An accumulator stands in front of a feed cylinder on the drill head and needs a support. It is 140 across, 360 high and 15 kg. A stem of 50 reaches 30 below its foot and takes a hose elbow.

The cylinder carries a welded pad with an upright face, 150 wide and 60 high, with two M10 threads 120 apart at mid-height. Call that line zero. The accumulator's axis lies 105 in front of the pad's face and its foot 62 below zero. A bought clamp holds it 75 above zero; it has two M8 threads, 44 apart, in its back, which lies 97 behind the accumulator's axis. Behind the pad's face plane 17 are free in front of the barrel.

The head shakes, so allow five times the weight. Gussets and an apron, drawn separately, will be welded underneath. Twelve a year.

A floor and a back are all that is needed, so one bent sheet does it: S235, 8 thick and 250 wide, laser-cut with its holes and bent once to an inside radius of 16. No weld is needed between floor and back.

The floor reaches 190 forward, 15 past the accumulator. A hole of 52 lets the stem through, so the vessel stands on its foot and the elbow hangs below.

The back is 190 high. It has two holes of 11 for the pad's screws and, above the pad, two of 9 for the clamp. The clamp's screws go in from behind, where their 8 mm heads fit in the 17 before the barrel. The screws themselves are longer than that, so the clamp is screwed on before the shelf goes on its pad.

At five times its weight the vessel bends the sheet at the fold with 28 MPa (736 N x 101 mm / 2,667 mm3), where S235 yields at 235. The gussets take nothing off that: they stiffen the floor and end where the bend begins.

The model, in build123d:

```python
"""Right shelf. x runs toward the cylinder, with the pad's face at -600; y is up, with line zero at 1965; z runs across the width, with its middle at 125."""

from math import acos, atan2, degrees, radians, tan
from build123d import *

CLEAR = {3: 3.2, 4: 4.5, 6: 6.6, 8: 9, 10: 11, 12: 13.5, 16: 17.5, 20: 22, 24: 26, 36: 39}
SHELF_BACK, SHELF_DEPTH, SHELF_T, PAD_Z, PAD_T, PAD_HOLES = -600, 190, 8, 1935, 60, (-60, 60)
ACCUMULATOR_Y, STRAP_HOLES = -705, (-22, 22)
RIGHT_SHELF = (250, 1895, 2085)
RIGHT_VESSELS = ((0, 2040),)
X, Y, Z = Vector(1, 0, 0), Vector(0, 1, 0), Vector(0, 0, 1)


def aim(point, way, across=None):
    """A place at point whose z looks along way, and whose x along across."""
    return Location(Plane(point, x_dir=across, z_dir=way))


def outline(*nodes):
    """A face inside nodes, counter-clockwise: (x, y) is a corner, (x, y, r) a round about that centre, hollow if r is negative."""
    nodes = [(Vector(n[0], n[1]), n[2] if len(n) > 2 else 0) for n in nodes]
    legs = []
    for (a, ra), (b, rb) in zip(nodes, nodes[1:] + nodes[:1]):
        out = (b - a).normalized().rotate(Axis.Z, -degrees(acos((ra - rb) / (b - a).length)))
        legs.append((a + out * ra, b + out * rb))
    edges = []
    for (start, end), (onward, _), (_, r) in zip(legs, legs[1:] + legs[:1], nodes[1:] + nodes[:1]):
        edges.append(Edge.make_line(start, end))
        if r:
            edges.append(Edge.make_tangent_arc(end, end - start, onward))
    return Face(Wire(edges))


def bends(points, t, r):
    """For each bend of a strip whose metal lies left of points: its angle (left is positive), its centre, and how much it takes off each leg."""
    found = []
    for a, b, c in zip(points, points[1:], points[2:]):
        come, go = (Vector(b) - Vector(a)).normalized(), (Vector(c) - Vector(b)).normalized()
        angle = degrees(atan2(come.cross(go).Z, come.dot(go)))
        radius = r + t if angle > 0 else -r
        setback = radius * tan(radians(angle) / 2)
        found.append((angle, Vector(b) - come * setback + Z.cross(come) * radius, setback))
    return found


def folded(points, t, r):
    """The section of a strip of thickness t, bent with the inside radius r."""
    a, b, c, d = (Vector(p) for p in (*points[:2], *points[-2:]))
    near = [(o.X, o.Y, r + t if angle > 0 else -r) for angle, o, _ in bends(points, t, r)]
    far = [(o.X, o.Y, -r if angle > 0 else r + t) for angle, o, _ in bends(points, t, r)]
    last, first = d + Z.cross(d - c).normalized() * t, a + Z.cross(b - a).normalized() * t
    return outline(points[0], *near, points[-1], (last.X, last.Y), *far[::-1], (first.X, first.Y))


def shelf_fold(size):
    return [(SHELF_BACK - SHELF_DEPTH, size[1]), (SHELF_BACK, size[1]), (SHELF_BACK, size[2])]


size = RIGHT_SHELF
vessels = RIGHT_VESSELS

width = size[0]
with BuildPart() as shelf:
    extrude(folded(shelf_fold(size), SHELF_T, 2 * SHELF_T), width)
    with Locations(*[aim((ACCUMULATOR_Y, size[1], width / 2 + x), Y) for x, _ in vessels]):
        Hole(52 / 2)
    with Locations(*[aim((SHELF_BACK, PAD_Z + PAD_T / 2, width / 2 + x), X) for x in PAD_HOLES]):
        Hole(CLEAR[10] / 2)
    with Locations(*[aim((SHELF_BACK, z, width / 2 + x + u), X) for x, z in vessels for u in STRAP_HOLES]):
        Hole(CLEAR[8] / 2)

result = shelf.part
```
